The head of an engraving machine wears a sheet hood that is open above; this piece closes it against dust and fingers. Use the hood's rear edge and centreline as datum, at the height of the finished top. The hood is 130 mm wide outside. Its upper rim runs level, 1.5 mm under the datum, to 91 mm forward. There it drops, then follows these corners of the finished outside, given as half width, forward, down: 65, 91, 33; 48, 108, 49; 48, 149, 75; 26, 171, 99 mm. To leave room for the sheet, the rim lies 2.6 mm under the first three corners and 1.5 mm under the last. A separate back piece covers the first 23 mm from the rear. A motor below reaches to 7 mm under the top. No load but a hand; the piece stays on the hood for good. 150 are needed a year, and no press tool can be paid for.

Five flat faces follow the rim, and a pressed shell is ruled out. I cut one blank from 1.5 mm DC01 by laser and bend it four times across its width, so no seam runs over the front.

- The level face starts 24 mm from the rear, which leaves a 1 mm joint to the back piece, and runs to 91.5 mm forward.
- From there a brow drops 33 mm, and three sloping faces follow the hood's corners.
- The blank's sides taper with the rim: 130 mm wide at the top, 96 mm in the middle and 52 mm at the front edge.
- The top's underside stays 5.5 mm above the motor.
- The piece is welded to the hood along its sloping sides. It is tumbled first and powder coated with the hood.

CAD program (FreeCAD, mm):

```python
"""Hood top."""

import math
import FreeCAD as App
import Part
from FreeCAD import Vector

X = Vector(1, 0, 0)


def both(size, middle=0):
    return middle - size, middle + size


SHEET = 1.5
HOOD_SEAM = 24
HOOD_FACETS = ((65, 91, 33), (48, 108, 49), (48, 149, 75), (26, 171, 99))  # each crease: half width, forward, down


def outline(corners):
    """A face through corners."""
    return Part.Face(Part.makePolygon([*corners, corners[0]]))


def legs(points):
    """Along each leg of a line, and to its left."""
    ways = [(b - a).normalize() for a, b in zip(points, points[1:])]
    return ways, [X.cross(way) for way in ways]


def faceted(points, t, spans):
    """Bent sheet whose legs taper: each leg has a span at its start and one at its end."""
    ways, lefts = legs(points)
    turns = [0, *(math.atan2(a.cross(b).x, a.dot(b)) for a, b in zip(ways, ways[1:])), 0]
    backs = [(t + t * (turn > 0)) * math.tan(abs(turn) / 2) for turn in turns]
    parts = []
    for k, (first, last) in enumerate(spans):
        start, end = points[k] + ways[k] * backs[k], points[k + 1] - ways[k] * backs[k + 1]
        face = outline([start + X * first[0], start + X * first[1], end + X * last[1], end + X * last[0]])
        parts.append(face.extrude(lefts[k] * t))
        turn = turns[k + 1]
        if turn:
            low, high = X * last[0], X * last[1]
            inside = end + lefts[k] * t
            edge = outline([end + low, inside + low, inside + high, end + high])
            centre = end + lefts[k] * (2 * t if turn > 0 else -t)
            parts.append(edge.revolve(centre, X * math.copysign(1, turn), math.degrees(abs(turn))))
    return parts[0].multiFuse(parts[1:]).removeSplitter()


wide, brow = HOOD_FACETS[0][0], -HOOD_FACETS[0][1] - 0.5
halves = [wide, wide, *(x for x, *_ in HOOD_FACETS)]
points = [
    Vector(0, -HOOD_SEAM, 0),
    Vector(0, brow, 0),
    Vector(0, brow, -HOOD_FACETS[0][2]),
    *[Vector(0, -forward, -down) for _, forward, down in HOOD_FACETS[1:]],
]
top = faceted(points, SHEET, [(both(a), both(b)) for a, b in zip(halves, halves[1:])])

result = top
Part.show(result)
```
